This axle carries and turns one driven wheel of a small robot, inside a greased gear case. Positions run from the outer face of the inboard bearing, in mm.
- 608 bearings (8 × 22 × 7) at 0 to 7 and 36.5 to 43.5.
- Bevel gear, bore 8, at 7 to 21, with an M4 set screw at 13.
- Wheel hub, bore 8, at 43.5 to 55.5, with a DIN 6885 key 2 × 2 × 8 centred at 49. A 12 mm washer closes the hub's end.
- Wheel load up to 200 N at 52.5; torque up to 4.8 N m.
- The case bore between gear and outboard bearing is 22 across.
- Gear and bearings must not creep along the axle.
- 60 a year.

The 200 N acts 12.5 mm outside the middle of the outboard bearing. On 8 mm that is 200 × 12.5 / 50 = 50 MPa, and the torque adds 4800 / 100 = 48 MPa in shear. Plain C45 carries both, so the axle is turned from bar and ground on its seats.

A 12 mm collar from 21 to 36.5 mm locates everything. The gear butts against one end and the outboard bearing against the other, while the inboard bearing closes up behind the gear. The collar clears the case bore by 5 mm all round.

The bearing seats are 8.009 mm for a light press. The wheel's seat is 7.98 mm, so that a hub slides off for a new tyre. A 0.5 mm flat takes the gear's set screw, and a 1.2 mm deep keyseat the wheel's key.

The axle ends at 55.2 mm, 0.3 mm short of the hub's face. An M3 screw in its end therefore clamps the hub and not the axle.

CAD program (CadQuery, mm):

```python
"""Axle."""

import cadquery as cq

WHEEL_W = 14
WHEEL_OFFSET = 22.5
SHAFT_D = 8
FLAT = 0.5
FLAT_W = 6
BEVEL_FRONT = 9
BEVEL_BACK = 23
BEVEL_SCREW = 17
BEARINGS = {"608": (8, 22, 7), "625": (5, 16, 5), "688": (8, 16, 5), "698": (8, 19, 6), "6202": (15, 35, 11), "3202": (15, 35, 15.9), "6807": (35, 47, 7), "6905": (25, 42, 9), "6007": (35, 62, 14)}
AXLE_X = -BEVEL_BACK - BEARINGS["608"][2]
HUB_X = WHEEL_OFFSET - WHEEL_W / 2 - 2
KEY_W, KEY_L, KEY_X, KEY_DEPTH = 2, 8, 19, 1.2  # DIN 6885
TIGHT = 0.009
SLIP = -0.02
SEAT_D = SHAFT_D + TIGHT
SLIP_D = SHAFT_D + SLIP
END_THREAD = (3, 9)
AXLE = [(SEAT_D, -BEVEL_FRONT - AXLE_X), (12, HUB_X - 7 - AXLE_X), (SEAT_D, HUB_X - AXLE_X), (SLIP_D, HUB_X + 11.7 - AXLE_X)]
PITCH = {2: 0.4, 2.5: 0.45, 3: 0.5, 4: 0.7, 5: 0.8, 6: 1, 8: 1.25}
LEAD_IN = 0.5
DRILL_POINT = 0.3


def turned(points, z=0):
    """A solid of revolution about Z through points (diameter, z)."""
    return (
        cq.Workplane("XZ", origin=(0, 0, z))
        .polyline([(d / 2, h) for d, h in points])
        .close()
        .revolve(360, (0, 0, 0), (0, 1, 0))
    )


def tapped(z, d, depth):
    core, floor = d - PITCH[d], depth + 2 * PITCH[d]
    return turned([(0, 0), (d, 0), (d, -depth), (core, -depth), (core, -floor), (0, -floor - DRILL_POINT * core)], z)


(back_d, back_z), (collar_d, collar_z), (seat_d, seat_z), (end_d, end_z) = AXLE

axle = turned([
    (0, 0),
    (back_d - 2 * LEAD_IN, 0),
    (back_d, LEAD_IN),
    (back_d, back_z),
    (collar_d - 2 * LEAD_IN, back_z),
    (collar_d, back_z + LEAD_IN),
    (collar_d, collar_z - LEAD_IN),
    (collar_d - 2 * LEAD_IN, collar_z),
    (seat_d, collar_z),
    (seat_d, seat_z),
    (end_d, seat_z),
    (end_d, end_z - LEAD_IN),
    (end_d - 2 * LEAD_IN, end_z),
    (0, end_z),
])

shaft_flat = cq.Workplane("XY").box(2, SHAFT_D, FLAT_W).translate((SHAFT_D / 2 - FLAT + 1, 0, -BEVEL_SCREW - AXLE_X))

keyseat = (
    cq.Workplane("YZ")
    .workplane(offset=SHAFT_D / 2 - KEY_DEPTH)
    .center(0, KEY_X - AXLE_X)
    .slot2D(KEY_L, KEY_W, 90)
    .extrude(2)
)

result = axle.cut(shaft_flat).cut(keyseat).cut(tapped(end_z, *END_THREAD))
```
